When a drummer has found the right seat height, this part has to keep it. It sits round a threaded spindle, 28 mm over its crests, and ties it to the fixed collar below at any height, so that the spindle can't turn.

From the spindle's axis and the collar's flat top face: the collar is 50 mm across and has one slot, 8 mm wide and 5.4 mm deep, running from the bore to the outside. A hand screw sticks out of the collar under that slot, so keep whatever the player tightens on the opposite side. The seat comes down on top of this part at its lowest setting; every millimetre of height above the collar costs travel, and 18 mm is the limit.

The player sets it with a drum key. A push on one end of the backrest puts 29 Nm round the spindle. Make 8,000 a year, to match bright metalwork.

A split ring with a tongue does both jobs: the ring grips the spindle and the tongue enters the slot. I die-cast it in zinc, because ears, tongue and nut seat then come in one shot, and chrome it.

The ring is 40 mm across and 16 mm high, bored to 28.2 mm so that it slides over the crests when slack. Its slit is 2.5 mm wide, between two 6 mm ears, with the M6 drum-key screw 24.5 mm from the axis. A ledge on one ear stops the nut from turning, so one key is enough. The casting has a web across the slit, which the boring removes.

The tongue sits opposite the ears. It is 7.6 mm wide for the 8 mm slot, and 5 mm deep, so the ring's face and not the tongue rests on the collar. At a radius of 17 mm, 29 Nm puts 1,710 N on its 36 mm² root: 47 MPa. The grip on a greased thread has to be tested.

CAD program (FreeCAD, mm):

```python
"""Memory lock. z = 0 is halfway up the ring: the collar's top face lies at z = -8, and its slot along +x."""

from math import radians, tan

import FreeCAD as App
import Part
from FreeCAD import Vector

DRAFT = 1.5
LOCK_D, LOCK_H, LOCK_BORE = 40, 16, 28.2
LOCK_EAR, LOCK_SLIT, LOCK_SCREW_R, LOCK_LEDGE = 6, 2.5, 24.5, 5.1
KEY_W, KEY_H, KEY_T, KEY_PLAY = 8, 5, 4.8, 0.4  # the memory lock's tongue


def turned(points):
    """A round body from its half section (radius, z)."""
    section = [Vector(r, 0, z) for r, z in points]
    face = Part.Face(Part.makePolygon(section + section[:1]))
    return face.revolve(Vector(0, 0, 0), Vector(0, 0, 1), 360)


def rectangle(x, y, z, length, width):
    """A level rectangular wire centred on (x, y, z)."""
    dx, dy = length / 2, width / 2
    return Part.makePolygon([
        Vector(x - dx, y - dy, z), Vector(x + dx, y - dy, z),
        Vector(x + dx, y + dy, z), Vector(x - dx, y + dy, z),
        Vector(x - dx, y - dy, z),
    ])


def cast_block(x, y, length, width, height):
    """A block with draft on both sides of its parting, z = 0."""
    lean = height / 2 * tan(radians(DRAFT))
    return Part.makeLoft([
        rectangle(x, y, -height / 2, length - 2 * lean, width - 2 * lean),
        rectangle(x, y, 0, length, width),
        rectangle(x, y, height / 2, length - 2 * lean, width - 2 * lean),
    ], True, True)


def cast_ring(outside, bore, height):
    """A ring with draft on both sides of its parting, z = 0."""
    lean = height / 2 * tan(radians(DRAFT))
    return turned([(bore / 2, 0), (bore / 2 + lean, -height / 2), (outside / 2 - lean, -height / 2),
                   (outside / 2, 0), (outside / 2 - lean, height / 2), (bore / 2 + lean, height / 2)])


def cast_ear(start, eye, thickness, height):
    """A round-ended ear along x, with draft on both sides of its parting."""
    length = eye + height - start
    r = height / 2
    a, b = Vector(0, -thickness, -r), Vector(eye, -thickness, -r)
    c, d = Vector(eye, -thickness, r), Vector(0, -thickness, r)
    outline = Part.Wire([
        Part.LineSegment(a, b).toShape(),
        Part.Arc(b, Vector(eye + r, -thickness, 0), c).toShape(),
        Part.LineSegment(c, d).toShape(),
        Part.LineSegment(d, a).toShape(),
    ])
    outline = Part.Face(outline).extrude(Vector(0, 2 * thickness, 0))
    return cast_block(start + length / 2, 0, length, thickness, height).common(outline)


machined = True

lock = cast_ring(LOCK_D, LOCK_BORE - 1.2, LOCK_H)
lock = lock.cut(Part.makeBox(LOCK_D / 2, LOCK_SLIT + 2, 2 * LOCK_H,
                             Vector(-LOCK_D * 3 / 4, -(LOCK_SLIT + 2) / 2, -LOCK_H)))

ear = cast_ear(LOCK_BORE / 2 - 0.6, LOCK_SCREW_R, LOCK_EAR, LOCK_H)
ear = ear.rotated(Vector(0, 0, 0), Vector(0, 0, 1), 180)
for side in (-1, 1):
    lock = lock.fuse(ear.translated(Vector(0, side * (LOCK_SLIT + LOCK_EAR) / 2, 0)))

# a ledge that keeps the nut from turning
lock = lock.fuse(cast_block(LOCK_LEDGE - LOCK_SCREW_R + LOCK_EAR / 2, LOCK_EAR + LOCK_LEDGE / 2,
                            LOCK_EAR, LOCK_LEDGE, LOCK_H))

key_x = (LOCK_D + LOCK_BORE) / 4
key_lean = KEY_H * tan(radians(DRAFT))
lock = lock.fuse(Part.makeLoft([
    rectangle(key_x, 0, -LOCK_H / 2 - KEY_H, KEY_T - 2 * key_lean, KEY_W - KEY_PLAY - 2 * key_lean),
    rectangle(key_x, 0, -LOCK_H / 2, KEY_T, KEY_W - KEY_PLAY),
], True, True))

if machined:
    lock = lock.cut(Part.makeCylinder(LOCK_BORE / 2, 2 * LOCK_D, Vector(0, 0, -LOCK_D)))
    lock = lock.cut(Part.makeCylinder(3.3, LOCK_D, Vector(-LOCK_SCREW_R, -LOCK_D / 2, 0), Vector(0, 1, 0)))
else:
    # a web across the slit, which is bored away
    lock = lock.fuse(cast_block(1.1 - LOCK_BORE / 2, 0, 2, LOCK_SLIT + LOCK_EAR, LOCK_H))

result = lock.removeSplitter()
Part.show(result)
```
